One ear of a brake caliper is clamped by a bolt that also carries a vibration damper, an iron ring of about 0.2 kg on rubber. Heights are from the ear's upper face.
- Ear: 12 mm thick, 8.5 mm hole. Below it is a pin tapped M8, 15 mm deep.
- Tightening torque: 30 N m, applied with the damper already fitted.
- Rubber bush: 11.5 mm bore, 28 mm outside at its foot, from 23.5 to 56.5 mm. It must not slide down.
- On top of the bush: a washer 24 x 2 mm with an 8.4 mm hole, then a DIN 471 circlip for an 8 mm shaft.
- Splash and salt.
- 200,000 a year.

Tightening sets the strength: 30 N m on M8 gives about 30 / (0.2 x 0.008) = 19 kN, or 510 MPa on the thread's 36.6 mm². About 15 N m of the torque twists the thread and adds 240 MPa of shear, together √(510² + 3 x 240²) = 660 MPa. Class 8.8 yields at 640 MPa, class 10.9 at 900 MPa. The stem is therefore 23MnB4, cold headed with a rolled thread, then quenched and tempered to class 10.9 and zinc plated.

The thread end is 25 mm long, so 13 mm engages below the ear. A 17 mm flange spreads the clamping force. Because the damper is already in place, the spanner must come from the side: a hexagon 12 mm across flats sits low, from 2.5 to 9 mm, clear of the bush.

Above it an 18.5 mm collar supports the rubber at 23.5 mm. The 12 mm shank stretches the bush by 0.5 mm and so grips it. An 8 mm spigot, grooved to 7.6 mm, takes washer and circlip.

Heading dies cannot form the hexagon and the 12 mm neck above it, because both lie between flange and collar. The blank is headed solid there; the hexagon is then milled, and the neck and the circlip's groove are turned, all before hardening.

CAD program (CadQuery, mm):

```python
"""Damper stem."""

import math

import cadquery as cq

STEM_L, STEM_D, COLLAR_Z, STEM_TOP = 25, 12, 23.5, 56.5
SPIGOT_D, SPIGOT_L, SPIGOT_GROOVE = 8, 4, (7.6, STEM_TOP + 2, 0.9)  # for a washer and a circlip DIN 471 8 x 0.8
STEM_AF, STEM_HEX = 12, (2.5, 6.5)  # across flats; lower edge, height


def ring(outer, inner, start, height):
    return cq.Workplane("XY", origin=(0, 0, start)).circle(outer / 2).circle(inner / 2).extrude(height)


STEM = [(0, -STEM_L), (3.2, -STEM_L), (4, 0.8 - STEM_L), (4, 0), (8.5, 0), (8.5, STEM_HEX[0]), (6.9, STEM_HEX[0]), (6.9, sum(STEM_HEX)), (STEM_D / 2, sum(STEM_HEX)),
        (STEM_D / 2, 14), (7.6, 20), (9.25, 20), (9.25, COLLAR_Z), (STEM_D / 2, COLLAR_Z), (STEM_D / 2, STEM_TOP),
        (SPIGOT_D / 2, STEM_TOP), (SPIGOT_D / 2, STEM_TOP + SPIGOT_L), (0, STEM_TOP + SPIGOT_L)]

profile = (
    cq.Sketch()
    .polygon(STEM + STEM[:1])
    .vertices(cq.selectors.NearestToPointSelector((STEM_D / 2, 14, 0)))
    .fillet(12)
)
stem = cq.Workplane("XZ").placeSketch(profile).revolve(360, (0, 0, 0), (0, 1, 0))
stem = stem.cut(ring(STEM_D, *SPIGOT_GROOVE))

corner = STEM_AF / 2 / math.cos(math.radians(30))
hexagon = [
    (corner * math.cos(math.radians(a)), corner * math.sin(math.radians(a)))
    for a in range(30, 390, 60)
]
flats = (
    cq.Workplane("XY", origin=(0, 0, STEM_HEX[0]))
    .circle(10)
    .polyline(hexagon)
    .close()
    .extrude(STEM_HEX[1])
)
stem = stem.cut(flats)

result = stem
```
